- Carries one row of magnets in an eight-pole servo rotor and closes their magnetic circuit.
- Two identical cores sit end to end on the shaft. Their magnet rows must end up 7.5° apart, with both cores on one key.
- Shaft: 15.98 mm seat. The key is 5 mm wide and 18 mm long, shared by both cores, and its top is 10 mm from the axis.
- Magnets: eight per core, 9 mm long, inner radius 16.5 mm, 3.2 mm thick, with parallel gaps of 1.8 mm between neighbours. They are glued on.
- Torque: 1.96 N m peak for the pair; 4,500 rpm at most.
- 20,000 cores a year.

One shape has to serve both rows, so I build half the offset into it. Eight ribs stand 45° apart, the first 26.25° from the keyway, which puts the magnets 3.75° off it. Turn the second core over and its magnets lie 3.75° the other way: 7.5° in all.

The rotor turns with the field, so the flux in the core is nearly steady and solid iron will do. Ribs, keyway and outline are all straight through, which suits pressing and sintering; only the 16 mm bore is finished afterwards.

The ribs are 1.6 mm wide, leaving 0.1 mm for glue on each side, and 1 mm high, well below the magnets' faces. The keyway reaches 10.3 mm from the axis, 0.3 mm over the key, with 6.2 mm of iron left outside it. If one core took all the torque, its key side would see 245 N on about 13 mm², or 19 MPa. Both bore edges have a 0.4 mm lead-in.

CAD program (build123d, mm):

```python
"""Rotor core."""

import math
from build123d import *

SHEET = 0.5
CORE_SHEETS = 36  # in the stator, whose toothed stack is as long as the two rotor cores together
CORE_L = CORE_SHEETS * SHEET
LEAD_IN = 0.4
SLIP = 0.03
SLOTS = 12
POLES = 8
YOKE_D = 33
YOKE_BORE = 16
ROW_L = CORE_L / 2
SKEW = 180 / math.lcm(SLOTS, POLES)  # between the two rows of magnets, whose cogging then cancels
POLE_RIB_W = 1.6
POLE_RIB_H = 1
KEY_W = 5
KEY_WAY = 2.3
DOWN = (Align.CENTER, Align.CENTER, Align.MAX)
FLIPPED = (180, 0, 0)


def rotor_compact(bore):
    """A rotor core as it is pressed. Ribs space its magnets half the skew off the keyway, so a second core, turned over, gives the whole skew."""
    with BuildPart() as compact:
        with BuildSketch():
            Circle(YOKE_D / 2)
            with PolarLocations(YOKE_D / 2, POLES, 180 / POLES + SKEW / 2):
                RectangleRounded(2 * POLE_RIB_H, POLE_RIB_W, 0.3)
            Circle(bore / 2, mode=Mode.SUBTRACT)
            RectangleRounded(YOKE_BORE / 2 + KEY_WAY, KEY_W + SLIP, 0.25, align=(Align.MIN, Align.CENTER), mode=Mode.SUBTRACT)
        extrude(amount=ROW_L)
    return compact.part


with BuildPart() as core:
    add(rotor_compact(YOKE_BORE))
    with Locations(Location((0, 0, ROW_L)), Location((0, 0, 0), FLIPPED)):
        Cone(YOKE_BORE / 2, YOKE_BORE / 2 + LEAD_IN, LEAD_IN, align=DOWN, mode=Mode.SUBTRACT)

result = core.part
```
